On top of a hobby servo this piece carries a swinging arm, which begins with a flat strip 8 mm wide and 1.6 mm thick. The strip's first hole, 4 mm from its end, lies on the shaft axis; the next is 10 mm further out; both are 3.2 mm wide. The shaft ends in a 24-tooth spline, 5.9 mm over the tips, 5.4 mm at the roots and 2.5 mm long, with a pilot hole for a thread-forming 3 × 10 mm screw. The servo's round boss, 13 mm across, ends 2.7 mm below the shaft's tip. M3 screw heads are 6.9 mm wide and 1.9 mm high. The servo stalls at 0.33 N m. Pupils take the arm off often. The yearly need is 20,000.

The torque has to pass from a fine spline into a plain strip without slip. PA6 suits both: it is tough at the small teeth and moulds them in one shot.

At stall the 24 teeth carry 0.33 / 0.00283 = 117 N. Each tooth has 0.25 × 2.5 mm of flank, which gives about 8 MPa. A 9 mm hub leaves 1.5 mm of wall round the spline.

A 1.5 mm plate reaches 14.5 mm out, to hold the strip's second screw. On top, a channel 8.1 mm wide and as deep as the strip is thick grips the strip's end on three sides, so the strip cannot turn about one screw.

The hub ends 0.2 mm above the servo's boss. The second screw's head, under the plate, clears the boss's height by the same 0.2 mm. A web of 0.9 mm over the shaft's tip lets the centre screw clamp strip and horn together.

The model, in CadQuery:

```python
"""Horn. The shaft axis is Z and the strip runs out along +X; z = 0 lies under the servo's flanges, 14.7 mm below the shaft's tip."""

import math
import cadquery as cq

GRID, MARGIN, BOLT_HOLE, BOARD_T = 10, 4, 3.2, 1.6
SPLINE_TEETH, SPLINE_D, SPLINE_ROOT, SPLINE_L, SPLINE_TOP_Z = 24, 5.9, 5.4, 2.5, 14.7
HUB_Z = SPLINE_TOP_Z - SPLINE_L
HORN_W, HORN_HEAD, HORN_REACH, HORN_T, HORN_HUB_D, HORN_TOP_Z = 10, 9.6, 14.5, 1.5, 9, 15.6


def level(z):
    return cq.Workplane("XY", origin=(0, 0, z))


def span(holes):
    return (holes - 1) * GRID + 2 * MARGIN


def spline(z, play=0.0):
    """The 6 mm, 24-tooth servo spline."""
    corners = [((SPLINE_ROOT if k % 2 else SPLINE_D) / 2 + play, math.pi * k / SPLINE_TEETH) for k in range(2 * SPLINE_TEETH)]
    return level(z).polyline([(r * math.cos(a), r * math.sin(a)) for r, a in corners]).close()


plate = (
    level(HORN_TOP_Z - HORN_T)
    .center((HORN_REACH - HORN_HEAD / 2) / 2, 0)
    .rect(HORN_REACH + HORN_HEAD / 2, HORN_W)
    .extrude(HORN_T)
    .edges("|Z")
    .fillet(0.6)
)

# the channel that keys the strip
channel = (
    level(HORN_TOP_Z)
    .rect(HORN_HEAD, HORN_W)
    .extrude(BOARD_T)
    .edges("|Z")
    .fillet(0.6)
    .cut(
        level(HORN_TOP_Z)
        .center(-MARGIN - 0.1, 0)
        .box(HORN_HEAD, span(1) + 0.1, BOARD_T, centered=(False, True, False))
    )
)

hub = level(HUB_Z).circle(HORN_HUB_D / 2).extrude(HORN_TOP_Z - HORN_T - HUB_Z)
bolt_holes = level(HORN_TOP_Z).pushPoints([(0, 0), (GRID, 0)]).circle(BOLT_HOLE / 2).extrude(-HORN_T)

result = (
    plate.union(channel)
    .union(hub)
    .cut(spline(HUB_Z, 0.02).extrude(SPLINE_L))
    .cut(bolt_holes)
)
```
